- Base of the short mast that lifts a drone's satellite receiver above its other electronics.
- Datum: on the upper frame plate's top face, on the mast's axis; z up, y toward the tail.
- Mast: 6 mm tube, upright, bonded in for good; its lower end is at z = 3.
- Plate: M3 holes at x = ±10, y = 0, with nuts beneath. A window in the plate begins at y = -9.5, and the plate ends at y = 12.
- Load: the 30 g receiver, centred about 60 mm up. A hard landing gives 8 g, so 2.4 N, at worst sideways.
- The compass in the receiver asks for as little magnetic metal here as possible.
- 50 a year.

The load is small: 2.4 N × 60 mm is 0.14 N m, and at the bottom of the socket that makes about 1.2 MPa. The glue joint and a firm stand on the plate set the sizes.

The mast goes 12 mm deep, twice its diameter, into a 6.3 mm bore. The 0.3 mm is room for adhesive, and a lead-in at the mouth helps the tube start. The post round it is 11 mm across, so its wall is 2.35 mm.

The flange is a slot shape, 29 × 12 × 3 mm, with 3.4 mm holes for the two M3 screws. At 12 mm wide it stays on solid plate between the window and the edge.

PA12 is not magnetic. Printed in powder with the flange down, the piece needs no tool and no machining.

The model, in FreeCAD:

```python
"""Mast foot."""

import FreeCAD as App
import Part
from FreeCAD import Vector

M3_PRINTED = 3.4
LEAD_IN = 0.5
MAST_D = 6
MAST_FOOT = 3
MAST_PITCH = 20
MAST_GRIP = 12


def slot(length, width, height):
    r = width / 2
    x = length / 2 - r
    wire = Part.Wire([
        Part.LineSegment(Vector(-x, -r, 0), Vector(x, -r, 0)).toShape(),
        Part.Arc(Vector(x, -r, 0), Vector(x + r, 0, 0), Vector(x, r, 0)).toShape(),
        Part.LineSegment(Vector(x, r, 0), Vector(-x, r, 0)).toShape(),
        Part.Arc(Vector(-x, r, 0), Vector(-x - r, 0, 0), Vector(-x, -r, 0)).toShape(),
    ])
    return Part.Face(wire).extrude(Vector(0, 0, height))


def seat(piece, place, d, depth):
    """Cuts a bore with a lead-in, down from a place on the piece's face."""
    r = d / 2
    points = [(0, 0), (r + LEAD_IN, 0), (r, -LEAD_IN), (r, -depth), (0, -depth), (0, 0)]
    section = Part.Face(Part.makePolygon([place + Vector(x, 0, z) for x, z in points]))
    return piece.cut(section.revolve(place, Vector(0, 0, 1), 360))


foot = slot(MAST_PITCH + 9, 12, MAST_FOOT)
for x in (-MAST_PITCH / 2, MAST_PITCH / 2):
    foot = foot.cut(Part.makeCylinder(M3_PRINTED / 2, MAST_FOOT, Vector(x, 0, 0)))
foot = foot.fuse(Part.makeCylinder(5.5, MAST_FOOT + MAST_GRIP)).removeSplitter()
foot = seat(foot, Vector(0, 0, MAST_FOOT + MAST_GRIP), MAST_D + 0.3, MAST_GRIP)

result = foot
Part.show(result)
```
